Above its top food level, a serving robot needs a closed roof that keeps dust off the dishes and can be wiped. It stands on a rim wall 12 mm above the underside of a 1.5 mm steel sheet, and is held by five 3.5 mm screws from below, which leave the rim's floor at 4.5 mm. In plan, from the middle of the edge behind the robot's neck with y rearward, the rim is 424 mm wide, runs back to y = 442 with 200 mm corners and, with 135 mm corners, forward by 37 mm beside the neck, 208 mm wide; the screws are at (±160, 12), (±152, 360) and (0, 425). On the sheet stand six nuts up to 9 mm wide, at (±141, 31), (±166, 296) and (±158, 326); their screws end up to 3.5 mm above it. The rim's floor leaves the sheet bare behind y = 26, from 26 mm inside the rim's edge. Hands may lean on it. The yearly number is 2,000.

A roof needs no strength beyond a leaning hand, so I mould it as a thin shell of black ABS, 2.5 mm thick, open below. Its top lies 15 mm above the rim, and its outline follows the rim so that the two read as one edge.

A flat top of that size would drum and sag. Four ribs across and four along stiffen it, 22.5 mm deep, 1 mm thick at the lower edge and 1.5 mm at the root; at about six tenths of the wall's thickness they leave little sink on the visible face. They reach down to 0.5 mm above the steel, which then takes a leaning hand. With ribs only 7.5 mm deep, which end 15.5 mm above the steel, the roof would be too soft for one: reckoned as a round plate 424 mm wide that rests on its edge, it would sink by about 13 mm under 200 N in the middle, and the ribs' lower edges would come near the yield of ABS. The ribs stand within the opening of the rim's floor, beside the nuts.

Five bosses run from the top down to the rim's floor and take the screws, so that the outside has no holes for dirt. Their own holes are 20 mm deep and end level with the roof's inside, which leaves 2.5 mm of plastic over each, as much as beside them. Holes 2 mm shorter would leave 4.5 mm, and a sink would show there. I give the top a fine texture to hide the faint marks that remain. Beside the neck the opening is 212 mm wide, with 26 mm corners, and the two arms rise by 14 mm toward the front. The outer walls lean slightly inward, and the whole part leaves the mould in one direction.

The model, in FreeCAD, in which the texture is only a comment:

```python
"""Lid. z = 0 is the underside of the steel sheet; the middle of the edge behind the neck lies at y = -145."""

import math
import FreeCAD as App
import Part
from FreeCAD import Vector

SIDES = (1, -1)  # the robot's left, then its right
WALL, THIN = 3, 2.5  # the rim's floor; the lid
DRAFT = math.tan(math.radians(0.6))
BOSS_D = 7.5
PILOT_D = 2.8
TRAY_X, TRAY_FRONT, TRAY_NOSE, TRAY_REAR, TRAY_FRONT_R, TRAY_REAR_R = 212, -145, -185, 297, 135, 200
TRAY_PLAN = ((TRAY_X, TRAY_NOSE, TRAY_FRONT_R), (TRAY_X, TRAY_REAR, TRAY_REAR_R), (-TRAY_X, TRAY_REAR, TRAY_REAR_R), (-TRAY_X, TRAY_NOSE, TRAY_FRONT_R))
NECK_NOTCH = ((106, -300, 1), (106, TRAY_FRONT, 26), (-106, TRAY_FRONT, 26), (-106, -300, 1))
FRONT_CENTRE, REAR_CENTRE = (TRAY_X - TRAY_FRONT_R, TRAY_NOSE + TRAY_FRONT_R), (TRAY_X - TRAY_REAR_R, TRAY_REAR - TRAY_REAR_R)
SUPPORT_T = 1.5
RIM_H = 12
RIB_GAP = 0.5  # from the ribs down to the steel, which takes a leaning hand
TRAY_H = 27
LID_RISE = (-146, -182, 15)
CATCH_ANGLE = 45
CATCH_SCREW_R = 118
CLIP_ANGLE = 40
CLIP_INSET = 17
CLIP_SET = 0.25  # the two rear side screws lie in from the edge by so much more


def sin(degrees):
    return math.sin(math.radians(degrees))


def cos(degrees):
    return math.cos(math.radians(degrees))


def both(points):
    """Points on the left, and their twins on the right."""
    return [(side * p[0], *p[1:]) for side in SIDES for p in points]


def oblong(length, width, radius, x=0, y=0):
    """The corners of a rounded rectangle."""
    return [(x + u * length / 2, y + v * width / 2, radius) for u, v in ((1, -1), (1, 1), (-1, 1), (-1, -1))]


def outline(corners, inset=0, z=0):
    """Lines and tangent arcs round corners (x, y, radius) that run anticlockwise, moved in by inset."""
    turns, edges = [], []
    for k, (x, y, radius) in enumerate(corners):
        here = Vector(x, y, z)
        come = (here - Vector(*corners[k - 1][:2], z)).normalize()
        go = (Vector(*corners[(k + 1) % len(corners)][:2], z) - here).normalize()
        turn = math.atan2(come.cross(go).z, come.dot(go))
        here = here + Vector(-come.y - go.y, come.x + go.x, 0) * (inset / (1 + come.dot(go)))
        radius = radius and max(radius - inset * math.copysign(1, turn), 0.3)
        reach = radius * math.tan(abs(turn) / 2)
        turns.append((here - come * reach, here + (go - come).normalize() * (radius * (1 / math.cos(turn / 2) - 1)), here + go * reach))
    for (start, middle, end), (onward, _, _) in zip(turns, turns[1:] + turns[:1]):
        if (end - start).Length > 1e-6:
            edges.append(Part.Arc(start, middle, end).toShape())
        if (onward - end).Length > 1e-6:
            edges.append(Part.LineSegment(end, onward).toShape())
    return Part.Wire(edges)


def tiers(corners, *levels):
    """A drafted body: the outline at each level (height, inset), joined by straight faces."""
    return Part.makeLoft([outline(corners, inset, z) for z, inset in levels], True, True)


def prism(corners, start, end):
    return Part.Face(outline(corners, 0, start)).extrude(Vector(0, 0, end - start))


def peg(at, way, diameter, length, draft=DRAFT):
    """A boss, pin or hole that widens from at along way."""
    return Part.makeCone(diameter / 2, diameter / 2 + length * draft, length, Vector(*at), Vector(*way))


def on_front_arc(radius, angle):
    return FRONT_CENTRE[0] + radius * cos(angle), FRONT_CENTRE[1] - radius * sin(angle)


def place(x, y, angle=0):
    return App.Placement(Vector(x, y, 0), App.Rotation(Vector(0, 0, 1), angle))


SIDE_CLIPS = [place(side * REAR_CENTRE[0], REAR_CENTRE[1], 90 - side * (90 - CLIP_ANGLE)) * place(TRAY_REAR_R - CLIP_SET, 0) for side in SIDES]
CLIP_PLACES = (SIDE_CLIPS[0], place(0, TRAY_REAR, 90), SIDE_CLIPS[1])  # on the lid's edge, over the three rear screws; x points outward
TRAY_SCREWS = [*(tuple(clip.multVec(Vector(-CLIP_INSET, 0, 0)))[:2] for clip in CLIP_PLACES), *both([on_front_arc(CATCH_SCREW_R, CATCH_ANGLE)])]


def tray_body(notch, *levels):
    return tiers(TRAY_PLAN, *levels).cut(tiers(notch, *((z, -inset) for z, inset in levels)))


def under_crest(rise, drop):
    """All below the top edge, which rises toward the front, beside the neck."""
    start, end, height = rise
    top = TRAY_H - drop
    body = prism([(-250, -5, 0), (350, -5, 0), (350, top, 0), (start, top, 50 + drop), (end, top + height, 25 - drop), (-250, top + height, 0)], -250, 250)
    # the profile's x runs along y, and its y along z
    turn = App.Placement(Vector(0, 0, 0), App.Rotation(Vector(1, 1, 1), 120))
    return body.transformed(turn.toMatrix())


def tray_ribs(low, high):
    """Stiffening ribs under the roof"""
    across = [oblong(length, 1, 0, 0, y) for y, length in ((-70, 340), (10, 350), (110, 350), (190, 290))]
    along = [oblong(1, length, 0, side * x, y) for side in SIDES for x, y, length in ((45, 70, 360), (130, 55, 320))]
    return [tiers(rib, (low, 0), (high + 1, -(high + 1 - low) * DRAFT)) for rib in across + along]


# the mould gives its top a fine texture
lid = tray_body(NECK_NOTCH, (RIM_H, 0), (50, 0.7)).common(under_crest(LID_RISE, 0))
lid = lid.cut(tray_body(NECK_NOTCH, (RIM_H, THIN), (50, THIN + 0.7)).common(under_crest(LID_RISE, THIN)))
lid = lid.multiFuse(tray_ribs(SUPPORT_T + RIB_GAP, TRAY_H - THIN)).removeSplitter()
lid = lid.multiFuse([peg((x, y, SUPPORT_T + WALL), (0, 0, 1), BOSS_D, 40).common(under_crest(LID_RISE, 1)) for x, y in TRAY_SCREWS]).removeSplitter()
for x, y in TRAY_SCREWS:
    lid = lid.cut(peg((x, y, SUPPORT_T + WALL), (0, 0, 1), PILOT_D, 20, -DRAFT))  # up to the roof's inside

result = lid.removeSplitter()
Part.show(result)
```
